This part closes a pocket makeup case and holds its mirror. Datum: x from the middle, y back from the base's front face, z up from the base's rim.

- Base: 120 × 70 × 8 mm, front corners R3.3; rear wall top at y 62.9 to 64.6, hinge notch behind it.
- Hinge axis: y 67.5, z −2.5. Ears' inner faces at x ±49.5; ears rounded at R2.5.
- Coiled pins, 2.2 mm free, sit fast in the ears' 2.0 mm bores and reach in to x ±41.5. They press with 0.3 MPa per 0.01 mm of squeeze; friction 0.35.
- Drag wanted: 135 to 540 N mm. The base stops the lid at 135°; 10 N may push on its front edge there.
- Catch: in a scoop 32 mm wide and 4 mm deep, wall at y 1.2, a nib stands 0.4 mm out at z −1.3. A thumb frees it with 3 to 10 N, hinge drag included.
- Mirror: 114.5 × 59 × 1.3 mm on 0.5 mm tape, kept above z 0.
- Powder stays in. 100,000 a year.

The lid needs a springy catch and bores that grip for years, so it is injection moulded in ABS. It is 4 mm high with a 1.8 mm top, which leaves the glass 0.4 mm inside the rim.

Two knuckles, 10 mm wide, fit between the ears with 0.2 mm at each. Their blind bores are 2.04 mm, wider than the ears', so the pins turn here; they end 0.2 to 0.7 mm beyond the pins. With a 2.2 mm pin, at 4.8 MPa over 6.9 mm in each, the drag is about 152 N mm. But light-duty pins of this size run from 2.13 to 2.28 mm free, and the knuckles' bores are held to ±0.05 mm: the thinnest pin in the widest bore would give only 40 N mm, 95 short of the 135 wanted. So the base's designer, whose ears hold the pins, is asked to order them at 2.23 to 2.28 mm free and 18 to 18.5 mm long, which keeps the drag between 139 and 280 N mm; the usual length tolerance of ±0.5 mm would let it fall to 129.

A lip 29 mm wide hangs into the scoop. Its 0.25 mm bead overlaps the nib by 0.35 mm and is low enough to strip from the mould. Behind the lip the top thins to 1.2 mm and acts as the spring. A brow, 1.3 mm proud of the base's front, gives the thumb its ledge.

A rib 1.1 mm thick shuts over the base's rear wall to keep powder out of the hinge, and an apron between the knuckles screens the notch. The heel is bevelled to clear the table.

CAD program (build123d, mm):

```python
"""Lid; z = 0 is its own rim, which lies 0.15 mm above the base's rim at the hinge when shut."""

from math import radians, tan
from build123d import *

WIDTH, DEPTH, CORNER_R, RIM = 120, 70, 3.3, 1.7
EDGE_R, INSIDE_R = 1, 0.4
DRAFT, FIT_DRAFT = 1, 0.5
NOTCH_W = 99
TRAY_W = WIDTH - 2 * RIM
HINGE_DROP = 2.5  # the axis lies this far under the base's rim and inside the rear face
HINGE_Y = DEPTH - HINGE_DROP
RIM_GAP = 0.15  # between the shut rims at the hinge; they meet at the front
LID_DROP = HINGE_DROP + RIM_GAP
PLAY = 0.2
KNUCKLE_W, KNUCKLE_T, KNUCKLE_R, KNUCKLE_TIP = 10, 4.9, 2.3, 2.6
KNUCKLE_X = NOTCH_W / 2 - PLAY - KNUCKLE_W / 2
PAD_D, PAD_DEPTH, PAD_OFFSET = 3, 0.25, 2  # ejector pad in each knuckle's tip
DISH_W, DISH_DEPTH = 6.5, 0.15  # each knuckle's front is dished at its root
KNUCKLE_BORE = 2.04  # held to 0.05 either way, for pins of 2.23 to 2.28 when free
BORE_L, LEAD_IN = 8.5, 0.2  # the knuckle's bore is blind
LID_H, LID_FRONT = 4, 1.3
LID_TOP, APRON_H = 1.8, 2.5
HEEL, HEEL_R, INNER_HEEL = 1.6, 1.2, 0.8  # the bevelled heel clears the table
LID_ROOM = LID_H - LID_TOP
RIB_Y, RIB_T, RIB_R = 63.3, 1.1, 0.25  # a rib behind the mirror shuts on the base's rear wall
SCOOP_D = 1.2
NIB_H = 0.4
NIB_DROP = 1.3
LIP_W, LIP_H = 29, 3
LIP_OUT, LIP_BACK = 0.1, 0.9  # the lip is thickened so that it fills
BROW_RISE, BROW_T, BROW_OUT = 1.3, 0.9, 1.2
FLEX_W, FLEX_D, FLEX_H, FLEX_SLOPE = 64, 10.5, 0.6, 70  # the top is thinner behind the lip, and is its spring
BEAD_W, BEAD_H, CREST, FLANK = 6, 0.25, 0.2, 22
OVERLAP = LIP_BACK + BEAD_H + NIB_H - SCOOP_D  # the lip springs out so far as the bead passes the nib
PRELOAD = 0.15  # shut, the nib's flank still holds the bead out so far, which takes up the mouldings' scatter
BEAD_DROP = NIB_DROP + CREST + (OVERLAP - PRELOAD) / tan(radians(FLANK))
STANDING = (Align.CENTER, Align.CENTER, Align.MIN)


def facing_down(z):
    return Plane((0, 0, z), x_dir=(-1, 0, 0), z_dir=(0, 0, -1))


def outline():
    """The plan of base and lid."""
    with BuildSketch() as plan:
        Rectangle(WIDTH, DEPTH, align=(Align.CENTER, Align.MIN))
        fillet(plan.vertices().group_by(Axis.Y)[0], CORNER_R)
    return plan.sketch


def arc_radius(width, rise):
    """The radius of an arc with this chord and rise."""
    return (width**2 / 4 + rise**2) / (2 * rise)


def segment(width, rise):
    """A segment of a circle on a chord along x."""
    with BuildSketch() as sketch:
        with BuildLine():
            ThreePointArc((-width / 2, 0), (0, rise), (width / 2, 0))
            Line((width / 2, 0), (-width / 2, 0))
        make_face()
    return sketch.sketch


def ridge(y, z, height, width):
    """A catch ridge along x with a ramp on each side and rounded ends; it stands out by height from a wall at y."""
    foot = CREST / 2 + abs(height) / tan(radians(FLANK))
    with BuildPart() as bar:
        with BuildSketch(Plane.YZ):
            with BuildLine():
                Polyline((y, z - foot), (y + height, z - CREST / 2), (y + height, z + CREST / 2), (y, z + foot), close=True)
            make_face()
        extrude(amount=width / 2, both=True)
        with BuildSketch(Plane.XY.offset(z)), Locations((0, y)):
            SlotOverall(width, 2 * abs(height) + CREST)
        extrude(amount=foot, both=True, mode=Mode.INTERSECT)
    return bar.part


def pin_bores(mouth, z, diameter, depth):
    """Both hinge bores with their lead-ins, inward from x = mouth."""
    with BuildPart() as bores:
        with Locations(Plane((mouth, HINGE_Y, z), z_dir=(-1, 0, 0))):
            Cone(diameter / 2 + 2 * LEAD_IN, diameter / 2, 2 * LEAD_IN)
            Cylinder(diameter / 2, depth, align=STANDING)
        mirror(about=Plane.YZ)
    return bores.part


def knuckle_bores():
    return pin_bores(KNUCKLE_X + KNUCKLE_W / 2, -LID_DROP, KNUCKLE_BORE, BORE_L)


def knuckles():
    """Both knuckles, from the lid's ceiling to their round tips."""
    flare = 2 * LID_ROOM * tan(radians(DRAFT))
    tip = -LID_DROP - KNUCKLE_TIP
    dish_r = arc_radius(DISH_W, DISH_DEPTH)
    with BuildPart() as pair:
        with BuildSketch(facing_down(LID_ROOM)), Locations((-KNUCKLE_X, DEPTH - KNUCKLE_T / 2)):
            Rectangle(KNUCKLE_W + flare, KNUCKLE_T + flare)
        extrude(amount=LID_ROOM - tip, taper=DRAFT)
        fillet(pair.edges().group_by(Axis.Z)[0].filter_by(Axis.X), KNUCKLE_R)
        flanks = pair.faces().sort_by(Axis.X)
        fillet((flanks[0].edges() + flanks[-1].edges()).filter_by_position(Axis.Z, tip - 1, 1), INSIDE_R)
        with BuildSketch(Plane.XY.offset(tip)), Locations((KNUCKLE_X - PAD_OFFSET, HINGE_Y)):
            Circle(PAD_D / 2)
        extrude(amount=PAD_DEPTH, mode=Mode.SUBTRACT)
        with Locations((KNUCKLE_X, DEPTH - KNUCKLE_T - flare / 2 + DISH_DEPTH - dish_r, LID_ROOM)):
            Sphere(dish_r, mode=Mode.SUBTRACT)
        mirror(about=Plane.YZ)
    return pair.part


def thumb_lens():
    """The lens on the lid's front: the brow above the rim and the lip under it."""
    with BuildSketch() as lens:
        add(segment(LIP_W, BROW_RISE))
        add(segment(LIP_W, -LIP_H))
    return lens.sketch


def brow():
    """The arch over the lens, coved underneath for the thumb, fading out toward both tips."""
    arch_r = arc_radius(LIP_W, BROW_RISE)
    with BuildPart() as arch:
        with BuildSketch(Plane.XZ):
            add(thumb_lens())
        extrude(amount=2 * BROW_OUT)
        extrude(segment(LIP_W, -BROW_OUT), LID_H, both=True, mode=Mode.INTERSECT)
        with BuildPart(mode=Mode.SUBTRACT) as cove:
            with BuildSketch(Plane.XZ), Locations((0, BROW_RISE - arch_r)):
                Circle(arch_r - BROW_T)
            extrude(amount=2 * BROW_OUT)
            fillet(cove.faces().sort_by(Axis.Y)[-1].edges(), INSIDE_R)
    return arch.part


def flex_relief():
    """The room that thins the lid's top behind the lip; it runs out gently at the sides and the rear."""
    with BuildPart() as relief:
        with BuildSketch(Plane.XY.offset(LID_ROOM)):
            RectangleRounded(FLEX_W, 2 * FLEX_D, FLEX_D / 2)
        extrude(amount=FLEX_H, taper=FLEX_SLOPE)
        extrude(relief.faces().sort_by(Axis.Z)[0], INSIDE_R)
        split(bisect_by=Plane.ZX.offset(LID_FRONT).rotated((-DRAFT, 0, 0)))
        fillet(relief.edges().group_by(Axis.Z)[-1].sort_by(Axis.Y)[0], INSIDE_R)
    return relief.part


with BuildPart() as lid:
    extrude(outline(), LID_H, taper=DRAFT)
    chamfer(lid.edges().group_by(Axis.Z)[-1].sort_by(Axis.Y)[-1], HEEL)
    fillet(lid.edges().filter_by(Axis.X).filter_by_position(Axis.Z, 1, LID_H).sort_by(Axis.Y)[1:], HEEL_R)
    fillet(lid.edges().group_by(Axis.Z)[-1].sort_by(Axis.Y)[0], EDGE_R)

    # Room for the mirror, deeper behind the lip, round the rib and the knuckles
    with BuildPart(mode=Mode.SUBTRACT) as room:
        with BuildSketch(), Locations((0, LID_FRONT)):
            Rectangle(TRAY_W, DEPTH - RIM - LID_FRONT, align=(Align.CENTER, Align.MIN))
        extrude(amount=LID_ROOM, taper=DRAFT)
        chamfer(room.edges().group_by(Axis.Z)[-1].sort_by(Axis.Y)[-1], INNER_HEEL)
        fillet(room.edges().filter_by_position(Axis.Z, 0.1, LID_H), INSIDE_R)
        add(flex_relief())
        with BuildSketch(facing_down(LID_ROOM)), Locations((0, RIB_Y)):
            Rectangle(WIDTH, RIB_T)
        extrude(amount=LID_ROOM, taper=FIT_DRAFT, mode=Mode.SUBTRACT)
        fillet(room.edges(Select.LAST).filter_by(Axis.X).group_by(Axis.Z)[-1], RIB_R)
        add(knuckles(), mode=Mode.SUBTRACT)
        fillet(room.edges(Select.LAST).group_by(Axis.Z)[-1].filter_by_position(Axis.Y, RIB_Y + RIB_T, DEPTH - KNUCKLE_T + 1), INSIDE_R)

    # Knuckles, the apron between them, and pin bores
    add(knuckles().split(Plane.XY, Keep.BOTTOM))
    with BuildSketch(facing_down(0)), Locations((0, DEPTH - RIM / 2)):
        Rectangle(2 * KNUCKLE_X, RIM)
    extrude(amount=APRON_H, taper=DRAFT)
    add(knuckle_bores(), mode=Mode.SUBTRACT)

    # The lip, the arched brow that the thumb pushes on, and the catch bead
    with BuildSketch(Plane.XZ.offset(LIP_OUT)):
        add(thumb_lens())
    extrude(amount=-LIP_OUT - LIP_BACK)
    with Locations((0, -LIP_OUT)):
        add(brow())
    add(ridge(LIP_BACK, -BEAD_DROP, BEAD_H, BEAD_W))

result = lid.part
```
